Each of the 36 slots in a motor's stator needs insulation between its copper and the steel. That makes 216,000 pieces a year.

- The slot is 4.0 mm wide at 45.3 mm from the axis and widens to 7.1 mm at its floor, at 63 mm. The floor corners have a 1.5 mm radius.
- A separate 1 mm wedge closes the slot between 44.3 and 45.3 mm.
- 28 enamelled wires of 1.25 mm are laid in from the bore side, and resin fills what is left.
- The steel stack is 176 mm long. The coils run straight for 3.5 mm past each end before they bend.
- Up to 600 V to earth, with the winding at about 120 °C.

The wires come in from the bore, so the liner is a U that is open on that side and follows the slot's walls and floor. Polyester film does this cheaply: it is drawn through a former to the section and cut to length.

The film is 0.5 mm thick. At 600 V that is 1.2 kV/mm, far below what the film withstands. The legs end at 45.3 mm, right under the wedge, so no wire can reach bare steel. Inside, the slot keeps a width of 3.0 mm at the top and 6.0 mm at the floor, and 28 wires fill about 45% of it with copper.

At 182 mm the liner stands 3 mm out of each end. This keeps the wires off the sharp edge of the last sheet, and it stops short of the bend. Polyester is good to about 130 °C, so the margin over 120 °C is small.

The part in FreeCAD (millimetres):

```python
"""Slot liner."""

from math import cos, radians, tan
import FreeCAD as App
import Part
from FreeCAD import Vector

STACK_L = 176
SLOTS = 36
TOOTH_W = 3.9
SLOT_TOP = 44.3
SLOT_FOOT = 63
SLOT_FILLET = 1.5
SLOT_PITCH = 360 / SLOTS
LINER_T = 0.5
LINER_OUT = 3
WEDGE_T = 1


def slot_half(r, inset=0):
    """Half the width of a slot between parallel teeth."""
    return r * tan(radians(SLOT_PITCH / 2)) - (TOOTH_W / 2 + inset) / cos(radians(SLOT_PITCH / 2))


def liner_points():
    top, foot = SLOT_TOP + WEDGE_T, SLOT_FOOT - LINER_T
    side = [(foot, slot_half(foot, LINER_T)), (top, slot_half(top, LINER_T)), (top, slot_half(top)), (SLOT_FOOT, slot_half(SLOT_FOOT))]
    return side + [(x, -y) for x, y in side[::-1]]


points = [Vector(x, y, -LINER_OUT) for x, y in liner_points()]
profile = Part.Face(Part.makePolygon(points + points[:1]))
liner = profile.extrude(Vector(0, 0, STACK_L + 2 * LINER_OUT))

# round the foot corners, outside and inside
for x, radius in ((SLOT_FOOT, SLOT_FILLET), (SLOT_FOOT - LINER_T, SLOT_FILLET - LINER_T)):
    corners = [e for e in liner.Edges if e.Length > STACK_L and abs(e.CenterOfMass.x - x) < 0.001]
    liner = liner.makeFillet(radius, corners)

result = liner
Part.show(result)
```
